We need a support that holds a long rail beam from the side on a sewing station's bed, and lets the fitter set that beam straight and upright. Take the corner where the bed's top meets the outside of the beam's cover sheet as datum. The bed top is steel tube with a 6 mm wall, reaching 41 mm outward, but flat only as far as 32 mm, where its rounded edge begins. The beam's face is vertical, from 25 to 100 mm up, with a 12 mm aluminium wall behind a 2 mm cover sheet. The beam stands on soles, which carry its weight and the table's.

The fitter needs about 0.7 mm of sideways adjustment, plus a fine tilt. When the table brakes hard, the rack on the beam pushes outward with 1000 N at 115 mm height; assume one support takes it all. Another 340 N acts along the beam. Stay within 53 mm outward, where a pedestal begins, and under 106 mm, where carriages pass. Indoor use, 320 a year.

The part has to hold the beam and also adjust it, so it is an angle with two kinds of screw. Two M6 screws at 57 mm height pull the beam toward the bracket, and two M6 jack screws at 88 mm push it away. Working them against each other tilts the beam. The fixing holes are 7.5 mm, which gives M6 screws 0.75 mm of play each way.

With 1000 N at 115 mm, the jacks carry 1000 × 58 / 31 = 1870 N. That bends the bracket with 58 N m at the lower screws. The 10 mm rib is about 26 mm deep there and sees some 52 MPa even without help from the wall, which is modest for 6061-T6.

The foot is 92 mm wide and reaches 48 mm, so its two M6 bolts sit clear beyond both ends of the 50 mm wall, 36 mm to each side of the middle and only 12 mm out. The push tips the foot with 1000 N × 115 mm = 115 N m about the end of the tube's flat, 32 mm out, so the bolts have a lever of 20 mm. Each takes 115 / 0.020 / 2 = 2900 N, while an M6 of class 8.8 clamps with about 9 kN. On a narrower foot they would stand in front of the wall, 26 mm out, where a lever of only 6 mm asks 9.6 kN of each. Between bolt and wall the 8 mm foot is bent by 2900 N × 11 mm = 32 N m, which gives some 100 MPa even if only 30 mm of its reach helps; 6061-T6 bears that well. The bed tube's designer is asked to put its M6 threads at the same places, 12 mm out and 36 mm to each side of the middle. The top lug is 16 mm thick to give the jack screws thread. It is milled from solid, with 6.5 mm inside corners for an ordinary cutter, then powder coated.

The part in build123d (millimetres):

```python
"""Beam bracket. An angle with a wide foot and a middle rib holds the beam from the side; two jack screws in its top lug set the beam upright."""

from build123d import *

def both(half, middle=0):
    return middle - half, middle + half


def grid(us, vs):
    return [(u, v) for u in us for v in vs]


def mid(span):
    return (span[0] + span[-1]) / 2


def size(span):
    return span[-1] - span[0]


SHEET = 2
BED_Z = (95, 368)
BEAM_X = (37, 107)
BRACKET_X, BRACKET_WIDTH, BRACKET_WALL, BRACKET_RIB = BEAM_X[1] + SHEET, 50, 8, 10
BRACKET_TOP, BRACKET_FOOT, BRACKET_LUG = 464, (48, 92), (16, 16)  # reach and width of the foot; reach and height of the lug
BRACKET_SCREWS, BRACKET_BOLTS, BRACKET_HOLE = grid(both(15), [425]), grid([121], both(36)), 7.5  # the wide holes let the beams be set straight; the foot's bolts stand far inside the edge it tips about
BRACKET_JACKS = grid(both(15), [BRACKET_TOP - BRACKET_LUG[1] / 2])
WAYS = {"+X": (1, 0, 0), "-X": (-1, 0, 0), "+Y": (0, 1, 0), "-Y": (0, -1, 0), "+Z": (0, 0, 1), "-Z": (0, 0, -1)}
DOWN = (Align.CENTER, Align.CENTER, Align.MAX)
CUT = Mode.SUBTRACT
AXIS = [(0, 0)]
FRONTAL = Plane.XZ


def on(side, level, points=AXIS):
    """Places on the face that looks toward side, at that level; the points give the other two coordinates in x, y, z order."""
    k = "XYZ".index(side[1])
    return [Plane((*p[:k], level, *p[k:]), x_dir=(0, 1, 0) if k == 0 else (1, 0, 0), z_dir=WAYS[side]).location for p in points]


def block(xs, ys, zs, mode=Mode.ADD):
    with Locations((mid(xs), mid(ys), mid(zs))):
        Box(size(xs), size(ys), size(zs), mode=mode)


def bore(d, places, depth):
    with Locations(*places):
        Cylinder(d / 2, depth, align=DOWN, mode=CUT)


(reach, width), (lug, depth), height, wall = BRACKET_FOOT, BRACKET_LUG, BRACKET_TOP - BED_Z[1], BRACKET_WALL
with BuildPart() as piece:
    with BuildSketch(FRONTAL) as side:
        Polygon((0, 0), (reach, 0), (reach, wall), (wall, wall), (wall, height - depth), (lug, height - depth), (lug, height), (0, height), align=None)
        fillet(side.vertices().filter_by(lambda v: v.X == wall), 6.5)
    extrude(amount=BRACKET_WIDTH / 2, both=True)
    block((0, reach), both(width / 2), (0, wall))
    with BuildSketch(FRONTAL) as rib:
        Polygon((0, wall), (reach, wall), (lug, height - depth), (lug, height), (0, height), align=None)
        fillet(rib.vertices().filter_by(lambda v: v.Y == height - depth), 20)
    extrude(amount=BRACKET_RIB / 2, both=True)
    bore(BRACKET_HOLE, on("+X", wall, [(y, z - BED_Z[1]) for y, z in BRACKET_SCREWS]) + on("+Z", wall, [(x - BRACKET_X, y) for x, y in BRACKET_BOLTS]), wall)
    bore(6, on("+X", lug, [(y, z - BED_Z[1]) for y, z in BRACKET_JACKS]), lug)

result = piece.part
```
